The main beam of a robot ends in a sawn steel tube in the open, where people walk past. Each end needs a cover that hides the opening and its edges, and looks finished.

The tube is 200 mm wide and 100 mm high, with 18 mm outside corners and a 12 mm wall. Take its end face as datum. On top of the tube, in the middle, stands a stop block 50 mm wide; at the tighter end its back is 28 mm from the end face, give or take 0.5 mm for the play of its screws. The cover must not touch it. Below and at the sides the tube is free for 60 mm. Beyond the end face you have 120 mm.

There is no load except knocks and people leaning on it. Expect oil mist and wiping with cleaner. It must come off for access to the tube. We use 600 a year.

A rounded, closed end can't be folded from one sheet, and at 600 a year a simple mould pays. I choose ABS: it takes knocks and needs no paint when moulded in colour. Mineral oil and water-based cleaner don't harm it, but acetone and similar solvents do, so the manual must forbid them.

The cap is a 3 mm shell that slips 57 mm over the tube and stands about 98 mm beyond it. All walls have 1° of draft. The play round the tube is therefore 2 mm at the mouth and about 1 mm at the tube's end, enough for a rolled section's tolerance.

The upper part of the rim is cut back by about 31 mm, so it starts just behind the stop block, with 2 mm of room at the tighter end. This gives the mould a stepped parting line but no slide. The stop can stand 0.5 mm nearer and the cap can shift 0.25 mm on its screws, so at least 1.2 mm is always left. That is why the upper corner of the slanting cut is at x = 34: at x = 32 the room would be 0.4 mm, 0.3 mm less than the two can move, and they could meet. The end face leans by 15° and has rounded edges. A panel border 0.6 mm deep is sunk into it.

Two M5 screws from below hold the cap. Their 5.5 mm holes are drilled after moulding, which saves side cores.

CAD program (CadQuery, mm):

```python
"""End cap. x runs outward from the cap's mouth, so the tube's end face is at x = 57; z is up."""

import math
import cadquery as cq

CLEARANCE = {3: 3.4, 4: 4.5, 5: 5.5, 6: 6.6, 8: 9.0, 12: 13.5}
BEAM_W = 200
BEAM_H = 100
CAP_L = 159
CAP_WALL = 3
CAP_PLAY = 2
CAP_R = 17
CAP_DRAFT = 1
CAP_RAKE = 15
CAP_STEP, CAP_PANEL, CAP_HOLES = [(-1, 19.5), (20, 20), (34, 60), (-1, 60)], (150, 62), [(48, -60), (48, 60)]
CAP_STEP_R = 8

rake = math.radians(CAP_RAKE)
outward = (math.cos(rake), 0, -math.sin(rake))


def rounded(width, height, radius):
    return cq.Sketch().rect(width, height).vertices().fillet(radius).reset()


def cap_body(inset):
    """The end cap's outside, or the room in it: drafted along x, with a raked, rounded end."""
    grow = 2 * (CAP_PLAY + CAP_WALL - inset)
    end = cq.Plane((CAP_L - inset / math.cos(rake), 0, BEAM_H / 2), (0, 1, 0), outward)
    beyond = cq.Workplane(end).rect(2 * BEAM_W, 2 * BEAM_W).extrude(100)
    return (
        cq.Workplane("YZ")
        .placeSketch(rounded(BEAM_W + grow, BEAM_H + grow, CAP_R - inset))
        .extrude(CAP_L + 20, taper=CAP_DRAFT)
        .cut(beyond)
        .faces(">X")
        .edges()
        .fillet(CAP_R - 3.5 - inset)
    )


step = (
    cq.Workplane("XZ")
    .polyline(CAP_STEP)
    .close()
    .extrude(BEAM_W, both=True)
    .edges(cq.selectors.NearestToPointSelector((20, 0, 20)))
    .fillet(CAP_STEP_R)
)

# the sunk panel, with three short ribs above and below its field
face = cq.Plane(
    (CAP_L - BEAM_H / 2 * math.sin(rake), 0, BEAM_H / 2 * (1 - math.cos(rake))),
    (0, 1, 0),
    outward,
)
panel = (
    rounded(*CAP_PANEL, 6)
    .rarray(36, CAP_PANEL[1] - 12, 3, 2)
    .rect(6, 12, mode="s")
    .reset()
    .face(rounded(CAP_PANEL[0] - 30, CAP_PANEL[1] - 30, 3), mode="s")
    .moved(face.location)
)
# sunk along x, not square to the raked face
sunk = cq.Solid.extrudeLinear(panel.faces().val(), cq.Vector(-0.6, 0, 0))

holes = cq.Workplane("XY").pushPoints(CAP_HOLES).circle(CLEARANCE[5] / 2).extrude(-BEAM_H)

result = (
    cap_body(0)
    .cut(cap_body(CAP_WALL))
    .cut(step)
    .cut(cq.Workplane(obj=sunk))
    .cut(holes)
)
```
